Please design the near plate of a vibratory feeder's base frame. Datum: lower entry corner; x toward the exit, h up, mm.

- Rubber buffers below, M4 studs 10 long: x 90 and 390.
- M5 screws: posts (89, 21), (367, 25); weight (265, 16), (305, 16); earth stud (215, 8).
- Two spring feet, each on an M6 screw, swing at radius 56 about (120, 65) and (400, 65), 5 to 25° from straight down toward the exit, then are clamped.
- A counterweight's two M6 screws, 20 apart at h 31.5, slide between x 10 and 68.
- 6 mm setting pins: (85, 35), (425, 44). 1 mm gauge wire: (215, 29).
- A moving clamp bar dips to h 37 between x 205 and 225. It is 28 x 10, centred on (212, 51.5), and its top leans 30° toward the entry. Other moving screw heads start at h 56.

Each spring foot brings 130 N and 4 Nm, 100 times a second. Dry hall, 400 a year.

Apart from the buffers' threads, everything here is a hole or slot through the face, so I laser-cut a flat plate of S235, 440 x 50 mm, and blacken it.

The buffers set the thickness. Their M4 threads go into the lower edge, and 6 mm leaves 1 mm of steel on each side of the thread. They are 11.5 deep for the 10 mm studs.

The spring feet get two curved slots and the counterweight one straight slot, all 6.6 wide for M6. That is wider than the plate is thick, which suits the laser. M5 screws have 5.5 holes and the setting pins 6.1, so the pins locate closely. The laser is only good to 0.1 or 0.2 mm here, so it cuts the pin holes at 5 and they are drilled out to 6.1. The gauge wire passes a 4 mm hole.

The top edge at 50 stays 6 mm below the moving screw heads. Only the clamp bar dips lower, so a notch goes down to h 36 there.

A third M4 thread at x 365 and two 4 mm holes at x 110 are spare places.

The model, in FreeCAD:

```python
"""Side plate. z is the height over the floor, 25 more than the brief's h; x is the same."""

from math import cos, radians, sin
import FreeCAD as App
import Part
from FreeCAD import Vector

PITCH = {4: 0.7, 5: 0.8, 6: 1}
TAP_DRILL = {4: 3.3, 5: 4.2, 6: 5}
CLEAR = {4: 4.5, 5: 5.5, 6: 6.6}
FOOT_X = (90, 390)
FOOT_H = 10
BUFFER_H = 15
PLATE_L, PLATE_H, PLATE_T = 440, 50, 6
PLATE_Z = FOOT_H + BUFFER_H
STUD_X, STUD_DEPTH = (*FOOT_X, 365), 11.5  # M4 in the lower edge; the third is a spare place
NOTCH = [(201, PLATE_Z + PLATE_H), (209, 61), (224, 61), (227, PLATE_Z + PLATE_H)]
PIN_D, ENTRY_PIN, EXIT_PIN = 6.1, (85, 60), (425, 69)  # for two 6 mm setting pins
CLIP_X = 110
CLIP_HOLES = [(CLIP_X, 60), (CLIP_X, 50)]  # spare places for a cable clip
EARTH_AT = (215, 33)
PLATE_POSTS = [(89, 46), (367, 50)]
WEIGHT_PITCH = 40
MIDDLE_X, MIDDLE_HOLE_H = 285, 16
COUNTER_Z = 56.5
COUNTER_SLOT = (10, 68)
PIVOTS = [(120, 90), (400, 90)]
LEAN, LEAN_RANGE = 15, (5, 25)
LEAF_SPAN = 56
ARMATURE_AT, MAGNET_TILT, GAP = (212, 76.5), 30, 1
ARMATURE_FRONT = 8
WIRE_D, WIRE_OFFSET = 4, 21  # hole for the 1 mm gauge wire


def slanted(origin, angle, along, across):
    """A place on the side, along and across a line that rises by the angle."""
    c, s = cos(radians(angle)), sin(radians(angle))
    return origin[0] + along * c - across * s, origin[1] + along * s + across * c


def pair(pitch, middle=0):
    return middle - pitch / 2, middle + pitch / 2


POLE_AT = slanted(ARMATURE_AT, MAGNET_TILT, -ARMATURE_FRONT - GAP, 0)
LOW_WIRE = slanted(POLE_AT, MAGNET_TILT, GAP / 2, -WIRE_OFFSET)
PLATE_SCREWS = PLATE_POSTS + [(x, PLATE_Z + MIDDLE_HOLE_H) for x in pair(WEIGHT_PITCH, MIDDLE_X)]
PLATE_HOLES = [(CLEAR[5], PLATE_SCREWS + [EARTH_AT]), (PIN_D, [ENTRY_PIN, EXIT_PIN]), (WIRE_D, [LOW_WIRE])]


def drill_depth(d, depth):
    return depth + 2 * PITCH[d]


def tapped_hole(d, depth, at):
    """A tapped hole that goes up from its place."""
    drilled = Part.makeCylinder(TAP_DRILL[d] / 2, drill_depth(d, depth), at)
    return drilled.fuse(Part.makeCylinder(d / 2, depth, at))


def on_side(place):
    return Vector(place[0], -PLATE_T / 2, place[1])


def line(*places):
    return Part.LineSegment(*[on_side(p) for p in places]).toShape()


def arc(*places):
    return Part.Arc(*[on_side(p) for p in places]).toShape()


def through(wire):
    return Part.Face(wire).extrude(Vector(0, PLATE_T, 0))


def counter_slot():
    r = CLEAR[6] / 2
    x1, x2 = COUNTER_SLOT
    low, high = COUNTER_Z - r, COUNTER_Z + r
    return through(Part.Wire([
        line((x1, low), (x2, low)),
        arc((x2, low), (x2 + r, COUNTER_Z), (x2, high)),
        line((x2, high), (x1, high)),
        arc((x1, high), (x1 - r, COUNTER_Z), (x1, low)),
    ]))


def swing_slot(pivot):
    r = CLEAR[6] / 2
    start, end = LEAN_RANGE
    outer = [slanted(pivot, a, 0, -LEAF_SPAN - r) for a in (start, LEAN, end)]
    inner = [slanted(pivot, a, 0, -LEAF_SPAN + r) for a in (start, LEAN, end)]
    return through(Part.Wire([
        arc(*outer),
        arc(outer[2], slanted(pivot, end, r, -LEAF_SPAN), inner[2]),
        arc(*reversed(inner)),
        arc(inner[0], slanted(pivot, start, -r, -LEAF_SPAN), outer[0]),
    ]))


def side_plate_blank():
    blank = Part.makeBox(PLATE_L, PLATE_T, PLATE_H, Vector(0, -PLATE_T / 2, PLATE_Z))
    notch = through(Part.makePolygon([on_side(p) for p in NOTCH + NOTCH[:1]]))
    for cutout in [notch, counter_slot()] + [swing_slot(p) for p in PIVOTS]:
        blank = blank.cut(cutout)
    return blank


holes = PLATE_HOLES
edge_holes = STUD_X

plate = side_plate_blank()
for d, places in holes + [(4, CLIP_HOLES)]:
    for place in places:
        plate = plate.cut(Part.makeCylinder(d / 2, PLATE_T, on_side(place), Vector(0, 1, 0)))
for x in edge_holes:
    plate = plate.cut(tapped_hole(4, STUD_DEPTH, Vector(x, 0, PLATE_Z)))

result = plate.removeSplitter()
Part.show(result)
```
